Two joints of a robot arm are each driven by a toothed belt onto the hollow input shaft of a reducer. This is the pulley on that shaft; 600 a year.

- Belt: HTD 5M, 15 mm wide. The motor's pulley has 40 teeth and flanges, and the ratio is 1:1.
- Shaft end: 49.96 mm outside, 36 mm bore, four M3 threads 6.5 mm deep on a 44 mm circle. The bore must stay open, as cables pass through one of the two.
- A fixed seal housing ends 2.5 mm behind the shaft's end face.
- The middle of the belt runs 10 mm ahead of the shaft's end face.
- Peak torque 7.2 N m, speed 2,930 rpm, reversing all day.
- It must come off with a hex key once the belt is slack.

Forty teeth of 5 mm pitch give a rim of 62.5 mm, enough to go round a 50 mm shaft. Aluminium keeps the inertia low on a part that reverses all day. It is turned from 6061 bar, and the grooves are milled with their round roots. The motor's pulley guides the belt with its flanges, so this one has none.

A skirt reaches 2 mm over the shaft and centres the pulley, and stays 0.5 mm clear of the seal housing. The bore is 36 mm, flush with the shaft's.

Four M3×20 screws clamp it. Their heads lie in a well 4 mm deep, so nothing stands out past the teeth, and they bite 5.5 mm. At peak torque each takes 7.2 / 0.022 / 4 = 82 N, held by friction. The toothed face is 17 mm wide, 1 mm beyond the belt on each side. Between well and tooth roots 3.8 mm of metal is left.

The model, in CadQuery:

```python
"""Large pulley."""

import math
import cadquery as cq

CLEAR = {3: 3.4, 4: 4.5, 5: 5.5}
HEAD = {3: 5.5, 4: 7, 5: 8.5}

# Reducer
NOSE = 21
COLLAR = 50
COLLAR_PCD = 44
BORE = 36

# HTD belt and its pulley, whose grooves have a round root, flared flanks and rounded tips
PITCH = 5
WIDTH = 15
TEETH = 40
PITCH_LINE = 0.57
GROOVE_DEPTH = 2.16
ROOT = 1.6
TIP = 0.48
RADIUS = round(TEETH * PITCH / math.tau - PITCH_LINE, 2)

BELT_LINE = 20.5
FLANK_ANGLE = 7
COLLAR_SEAT = 2
COLLAR_THREAD = 6.5
PULLEY_GAP = 0.5
SPLINE_SEAT = 62
J2_PLATE = 75


def polar(radius, angle, centre=(0, 0)):
    return centre[0] + radius * math.cos(math.radians(angle)), centre[1] + radius * math.sin(math.radians(angle))


def groove():
    """An HTD groove that opens toward +X, from rim to rim, and the middle of the land after it."""
    root = (RADIUS - GROOVE_DEPTH + ROOT, 0)
    across = ROOT + TIP - root[0] * math.sin(math.radians(FLANK_ANGLE))
    angle = FLANK_ANGLE + math.degrees(math.asin(across / (RADIUS - TIP)))
    tip = polar(RADIUS - TIP, angle)
    side = [
        polar(ROOT, 90 + FLANK_ANGLE, root),
        polar(TIP, FLANK_ANGLE - 90, tip),
        polar(TIP, (angle + FLANK_ANGLE - 90) / 2, tip),
        polar(RADIUS, angle),
    ]
    far_side = [(x, -y) for x, y in reversed(side)]
    return [*far_side, (RADIUS - GROOVE_DEPTH, 0), *side, polar(RADIUS, 180 / TEETH)]


def rotated(points, angle):
    return [polar(math.hypot(x, y), angle + math.degrees(math.atan2(y, x))) for x, y in points]


def toothed(sketch):
    """Draws the pulley's toothed outline."""
    pitch = 360 / TEETH
    grooves = [rotated(groove(), (k + 0.5) * pitch) for k in range(TEETH)]
    sketch = sketch.moveTo(*grooves[0][0])
    for k, points in enumerate(grooves):
        _, far_tip, far_high, far_low, bottom, low, high, tip, mouth, land = points
        sketch = (
            sketch.threePointArc(far_tip, far_high)
            .lineTo(*far_low)
            .threePointArc(bottom, low)
            .lineTo(*high)
            .threePointArc(tip, mouth)
            .threePointArc(land, grooves[(k + 1) % TEETH][0])
        )
    return sketch.close()


# Sits on a reducer's input collar, at z = 0; reach is the distance to the middle of the belt.
collar_end = NOSE + PULLEY_GAP + COLLAR_SEAT
reach = J2_PLATE + BELT_LINE - SPLINE_SEAT - collar_end
screw = 20
start, end = reach - WIDTH / 2 - 1, reach + WIDTH / 2 + 1
seat = screw - COLLAR_THREAD + 1
bore, collar, hub = BORE / 2, COLLAR / 2, (COLLAR + 5) / 2
well = (COLLAR_PCD + HEAD[3] + 1) / 2

piece = (
    cq.Workplane("XZ")
    .polyline([
        (bore, 0), (collar, 0), (collar, -COLLAR_SEAT), (hub, -COLLAR_SEAT), (hub, start), (RADIUS, start),
        (RADIUS, end), (well, end), (well, seat), (bore, seat),
    ])
    .close()
    .revolve(360, (0, 0, 0), (0, 1, 0))
)
piece = piece.faces("<Z or >Z").edges("%CIRCLE").chamfer(0.3)
piece = piece.edges("%CIRCLE").edges(cq.selectors.RadiusNthSelector(0)).edges(">Z").chamfer(0.2)

# screw holes
screws = (
    cq.Workplane("XY", origin=(0, 0, seat))
    .polarArray(COLLAR_PCD / 2, 0, 360, 4)
    .circle(CLEAR[3] / 2)
    .extrude(-(seat + 0.5))
)
piece = piece.cut(screws)

# teeth
around = toothed(cq.Workplane("XY", origin=(0, 0, start)).circle(RADIUS + 1)).extrude(end - start)
result = piece.cut(around)
```
